- Carries one parcel of up to 5 kg on a sorting robot, then tips 60° to the right to drop it into a chute.
- Datum: robot's middle on the floor; x forward, y left, z up. Tilt axis: along x at y = -139, z = 72.
- Level, it rests on four 15 mm rubber pads at x = ±167, y = ±55, tops at z = 139.
- It is fixed to a plate with its top at z = 135, which spans x = ±115 and y = -106 to 21. Fixings: (48, -95), (104, -95), (-104, -95), (-104, 10), (48, 10), (104, 10). Each is a steel bush, 8.5 mm across, with a 12 x 1.5 mm flange on top, 6.9 mm high over all.
- Cartons of 250 x 200 mm must lie flat; bags reach 350 x 300 mm.
- Items with friction up to 0.5 must slide off, at least 25 mm beyond y = -187.
- The robot accelerates along x at 1.5 m/s².
- Room: 250 mm radius about the middle, z up to 210.
- 2,000 a year.

At this volume a mould pays, and PC-ABS survives dropped parcels. The form is an open dish with 3 mm walls that leaves the mould straight along z.

Acceleration acts along x, so the end walls rise to z = 185, while the side lips stop at 158. The ends follow a 214 mm radius and lean 26°. The sides slope at 27°: tipped by 60°, the discharge side still falls 33°, enough for a friction of 0.65. The lip at y = -171 then swings out to y = -229, 42 mm beyond y = -187.

On the discharge side, 17 ribs keep bags from clinging. Those toward the ends carry the 27° slope through the steep corners, so a wide carton climbs out.

The floor's underside lies on the pads at z = 139, with flat seats there. Below it, 1.4 mm ribs and a skirt reach down to z = 135 and stiffen it. Six bosses take the bushes, whose flanges sink into recesses, so nothing catches a parcel.

CAD program (CadQuery, mm):

```python
"""Tray."""

import math
import cadquery as cq

DECK_Z = 124
RIB = 1.4
DRAFT = 0.75
PAD_X = 167
PAD_Y = 55
TRAY_WALL, TRAY_UNDER_Z, TRAY_FOOT_Z, TRAY_LIP_Z, TRAY_TOP_Z = 3, 139, 135, 158, 185
TRAY_FLOOR_Z = TRAY_UNDER_Z + TRAY_WALL
TRAY_R, TRAY_LEAN, TRAY_BOWL_R, BOWL_DIP = 214, 26, 26, 0.05  # end walls: radius at the top, lean, blend, and how far under the floor it runs out
RAMP_Y, RAMP_ANGLE, RAMP_R, TRAY_HALF = 138, 27, 40, 171
SKIRT_R, SKIRT_HALF, SKIRT_T = 187, 146, 1.4
PAD_SEAT_D = 16  # flat seats on the rest pads
TRAY_RIM = [(-122, TRAY_LIP_Z, 3), (-115, 183, 7), (-98, 183, 10), (-72, 163, 24), (-44, TRAY_TOP_Z, 12), (116, 184, 4), (122, TRAY_LIP_Z, 3)]  # y, z and radius along the front wall
RAMP_RIB_W, RAMP_RIB_L, RAMP_RIB_H, RAMP_RIB_PITCH = 2.6, 100, 1, 9
RAMP_RIBS = [0, *(side * x for side in (1, -1) for x in (49, *range(96, 151, RAMP_RIB_PITCH)))]
RAMP_RIB_R, RAMP_RIB_SINK = 56, 0.15  # the blend with which each rib runs out into the floor
TRAY_RIB_X, TRAY_RIB_Y = (-104, -48, 0, 48, 104), (-95, -42, 10, 95)
ARM_X = (48, 104)
TRAY_SCREW_Y = (-95, 10)
TRAY_SCREWS = [(x, TRAY_SCREW_Y[0]) for x in ARM_X]  # these screws go on through the plate, into the arms under it that tip the tray
CARRIER_SCREWS = [(-ARM_X[1], y) for y in TRAY_SCREW_Y] + [(x, TRAY_SCREW_Y[1]) for x in ARM_X]
TRAY_BUSH_D, TRAY_BUSH_FLANGE_D, TRAY_BUSH_FLANGE_T, TRAY_BUSH_PLAY = 8.5, 12, 1.5, 0.4
TRAY_BUSH_L = TRAY_FLOOR_Z - TRAY_FOOT_Z - 0.1  # just under the carrying face
FAR = 300  # beyond every piece


def tan(degrees):
    return math.tan(math.radians(degrees))


def outline(corners):
    """A sketch through corners (u, v) or (u, v, radius)."""
    points = [cq.Vector(c[0], c[1], 0) for c in corners]
    sketch = cq.Sketch().face(cq.Wire.makePolygon(points, close=True))
    for u, v, radius in (c for c in corners if len(c) == 3):
        sketch = sketch.vertices(cq.selectors.NearestToPointSelector((u, v, 0))).fillet(radius).reset()
    return sketch


def turned(corners):
    """A solid of revolution about Z through corners (r, z) or (r, z, radius)."""
    return cq.Workplane("XZ").placeSketch(outline(corners)).revolve(360, (0, 0, 0), (0, 1, 0))


def plan(radius, half, corner):
    """A disc with two flat sides."""
    x = math.sqrt(radius**2 - half**2)
    return (
        cq.Sketch()
        .segment((-x, -half), (x, -half))
        .arc((x, -half), (radius, 0), (x, half))
        .segment((x, half), (-x, half))
        .arc((-x, half), (-radius, 0), (-x, -half))
        .assemble()
        .vertices()
        .fillet(corner)
        .reset()
    )


def drafted(sketch, start, end, angle=DRAFT):
    """The sketch, at its size on z = start, narrowing toward z = end."""
    level = cq.Plane(origin=(0, 0, start), xDir=(1, 0, 0), normal=(0, 0, end - start))
    return cq.Workplane(level).placeSketch(sketch).extrude(abs(end - start), taper=angle)


def peg(d, start, end, angle=DRAFT):
    """A drafted boss or core pin, d across at z = start."""
    return turned([(0, start), (d / 2, start), (d / 2 - abs(end - start) * tan(angle), end), (0, end)])


def pad(length, width, start, end, angle=DRAFT):
    """A drafted block or rib."""
    return drafted(cq.Sketch().rect(length, width), start, end, angle)


def spread(body, points):
    """A copy of the body at each point."""
    return cq.Workplane("XY").pushPoints(points).eachpoint(lambda spot: body.val().moved(spot)).combine()


def dish(inset):
    """The tray's form, so far inside its underside: a round bowl between two ramps."""
    floor, top = TRAY_UNDER_Z + inset, TRAY_TOP_Z + 5
    heel = TRAY_R - (TRAY_TOP_Z - TRAY_UNDER_Z) * tan(TRAY_LEAN) - inset * tan(45 - TRAY_LEAN / 2)
    foot = RAMP_Y - inset * tan(RAMP_ANGLE / 2)
    reach = foot + (top + 1 - floor) / tan(RAMP_ANGLE)
    bowl = turned([(0, floor - BOWL_DIP), (heel, floor - BOWL_DIP, TRAY_BOWL_R - inset), (heel + (top - floor) * tan(TRAY_LEAN), top), (0, top)])
    trough = outline([(-foot, floor, RAMP_R - inset), (foot, floor, RAMP_R - inset), (reach, top + 1), (-reach, top + 1)])
    return bowl.rotate((0, 0, 0), (0, 0, 1), 90).intersect(cq.Workplane("YZ").placeSketch(trough).extrude(FAR, both=True))


def over_rim():
    """All that lies above the tray's rim: low at the sides, high at the ends, with a scallop in each end."""
    profile = outline([(-FAR, TRAY_LIP_Z), *TRAY_RIM, (FAR, TRAY_LIP_Z), (FAR, FAR), (-FAR, FAR)])
    front, back = (
        cq.Workplane(cq.Plane(origin=(0, 0, 0), xDir=(0, way, 0), normal=(way, 0, 0))).placeSketch(profile).extrude(FAR)
        for way in (1, -1)
    )
    return front.union(back)


def ramp_ribs():
    """They keep bags from clinging to the discharge side, and carry its slope on through the bowl's steep corners, so that a wide carton climbs out."""
    floor, half = TRAY_FLOOR_Z - RAMP_RIB_SINK, RAMP_RIB_L / 2
    ramp = RAMP_Y + (TRAY_LIP_Z - TRAY_UNDER_Z) / tan(RAMP_ANGLE) - (TRAY_WALL + RAMP_RIB_H) / math.sin(math.radians(RAMP_ANGLE))
    bowl = TRAY_R - (TRAY_TOP_Z - TRAY_LIP_Z) * tan(TRAY_LEAN) - TRAY_WALL
    profile = outline([(-half, DECK_Z), (half, DECK_Z), (half, floor), ((TRAY_LIP_Z - floor) / tan(RAMP_ANGLE), floor, RAMP_RIB_R), (0, TRAY_LIP_Z), (-half, TRAY_LIP_Z)])
    rib = pad(RAMP_RIB_W, RAMP_RIB_L, TRAY_UNDER_Z, TRAY_TOP_Z, 1).intersect(
        cq.Workplane("YZ").placeSketch(profile).extrude(RAMP_RIB_W, both=True)
    )
    # each is as high as the lip where a corner that overhangs it would meet the wall
    return spread(rib, [(x, -min(ramp, math.sqrt(bowl**2 - (abs(x) + RAMP_RIB_PITCH) ** 2))) for x in RAMP_RIBS])


def make_tray():
    screws = TRAY_SCREWS + CARRIER_SCREWS
    room = dish(TRAY_WALL).cut(ramp_ribs())
    tray = drafted(plan(SKIRT_R, SKIRT_HALF, 20), TRAY_FOOT_Z, TRAY_LIP_Z - 5, -8)
    tray = tray.cut(drafted(plan(SKIRT_R - SKIRT_T, SKIRT_HALF - SKIRT_T, 20 - SKIRT_T), TRAY_FOOT_Z, TRAY_LIP_Z))
    tray = tray.union(spread(pad(RIB, 2 * SKIRT_HALF - SKIRT_T, TRAY_FOOT_Z, TRAY_LIP_Z, -1), [(x, 0) for x in TRAY_RIB_X]))
    for y in TRAY_RIB_Y:
        length = 2 * math.sqrt((SKIRT_R - SKIRT_T / 2) ** 2 - y**2)
        tray = tray.union(pad(length, RIB, TRAY_FOOT_Z, TRAY_LIP_Z, -1).translate((0, y, 0)))
    tray = (
        tray.union(spread(peg(TRAY_BUSH_FLANGE_D + 3, TRAY_FOOT_Z, TRAY_LIP_Z, -1), screws))
        .union(spread(peg(PAD_SEAT_D, TRAY_UNDER_Z, TRAY_FLOOR_Z, -3), [(x, y) for x in (-PAD_X, PAD_X) for y in (-PAD_Y, PAD_Y)]))
        .union(dish(0))
        .cut(room)
        .cut(over_rim())
        .intersect(pad(2 * FAR, 2 * TRAY_HALF, TRAY_TOP_Z + 1, DECK_Z))  # blunt side lips
    )
    flange_seat = peg(TRAY_BUSH_FLANGE_D + TRAY_BUSH_PLAY, TRAY_FOOT_Z + TRAY_BUSH_L - TRAY_BUSH_FLANGE_T, TRAY_LIP_Z, -1)
    bore = peg(TRAY_BUSH_D + TRAY_BUSH_PLAY, TRAY_FLOOR_Z, DECK_Z, -1)
    return tray.cut(spread(flange_seat, screws)).cut(spread(bore, screws))


result = make_tray()
```
